A drone pilot's camera sits between two round posts at the nose. This part holds its left side, damps vibration, and lets the pilot set the tilt by hand. The datum is the left post's axis, on the bottom plate.

- Post: 5.5 mm diameter, 37.5 mm high, smooth; the part goes on from the top before the upper plate is fitted.
- Camera flank: a plane 2.8 mm inboard of the axis.
- Tilt axis: 17.5 mm behind the post and 18 mm up, at an M2 hole in the flank. A second M2 hole lies 5.5 mm behind it when the camera is level, and swings down as the lens tilts up.
- Tilt: at least 0 to 35°, with stops, held by the screws. Washers are 5 mm across.
- The lens barrel comes within 5.05 mm of the post's axis.
- Camera mass 9 g; 400 a year.

A soft part can damp the camera and also grip a plain post, so I mould it in TPU. Its 5.35 mm bore is 0.15 mm under the post. It is pushed on by hand and stays by friction. The sleeve is 21.5 mm tall for a long grip, and reaches 4.5 mm inboard, which clears the lens barrel by about 0.5 mm.

A 4.5 mm thick tab runs back from the sleeve with its inner face on the camera's flank. It ends in an 8.5 mm radius round the tilt axis, just enough to seat the second screw's washer, which reaches 8 mm out.

The pivot hole is 2.2 mm. The second screw runs in a curved slot of the same width at 5.5 mm radius, whose ends stop the camera at 0 and 40°. Tightening both screws squeezes the tab and holds the setting, so no separate lock is needed.

The model, in CadQuery:

```python
"""Left camera mount. The origin is on the bottom plate, on the axis of the nose post."""

import math

import cadquery as cq

BOTTOM_T = 2.5
Z_BOTTOM = 4
Z_ARM = Z_BOTTOM + BOTTOM_T
POST_D = 5.5
NOSE_POST = (13.3, -96.5)
CAMERA_AT = (0, -79, 24.5)
CAMERA_W = 21
TILT_RANGE, TILT_SCREW = 40, 5.5  # a second screw behind the pivot runs in a curved slot
SLEEVE_D = 9
MOUNT_H = 21.5
TAB_T = 4.5
TAB_R = 8.5
M2_CLEAR = 2.2
SLEEVE_BORE = POST_D - 0.15  # the soft sleeves are pushed over the posts by hand, and hold by their grip

pivot = (CAMERA_AT[1] - NOSE_POST[1], CAMERA_AT[2] - Z_ARM)
inside = cq.Workplane("YZ", origin=(CAMERA_W / 2 - NOSE_POST[0], 0, 0))


def swing(radius, angle):
    """A point on the tab, from its distance and angle at the pivot."""
    a = math.radians(angle)
    return (pivot[0] + radius * math.cos(a), pivot[1] + radius * math.sin(a))


r = SLEEVE_D / 2
corners = [(-r, r, 4.2), (-r, -r, 4.2), (r - 1, -r, 1.5), (r, r, 4)]  # x, y, radius
sleeve = cq.Workplane("XY").polyline([corner[:2] for corner in corners]).close().extrude(MOUNT_H)
for x, y, radius in corners:
    sleeve = sleeve.edges(cq.selectors.NearestToPointSelector((x, y, MOUNT_H / 2))).fillet(radius)

tab = (
    inside.polyline([(0, 0), (9, 0), (pivot[0] + 5, pivot[1] - 6), pivot, (pivot[0], MOUNT_H), (0, MOUNT_H)])
    .close()
    .extrude(TAB_T)
    .union(inside.moveTo(*pivot).circle(TAB_R).extrude(TAB_T))
)
bore = cq.Workplane("XY").circle(SLEEVE_BORE / 2).extrude(MOUNT_H)

start, end = 1 - TILT_RANGE, -1
middle = (start + end) / 2
outer, inner = TILT_SCREW + M2_CLEAR / 2, TILT_SCREW - M2_CLEAR / 2
slot = (
    inside.moveTo(*swing(outer, start))
    .threePointArc(swing(outer, middle), swing(outer, end))
    .tangentArcPoint(swing(inner, end), relative=False)
    .threePointArc(swing(inner, middle), swing(inner, start))
    .tangentArcPoint(swing(outer, start), relative=False)
    .close()
    .extrude(TAB_T)
)
pivot_hole = inside.moveTo(*pivot).circle(M2_CLEAR / 2).extrude(TAB_T)

result = sleeve.union(tab).cut(bore).cut(slot).cut(pivot_hole)
```
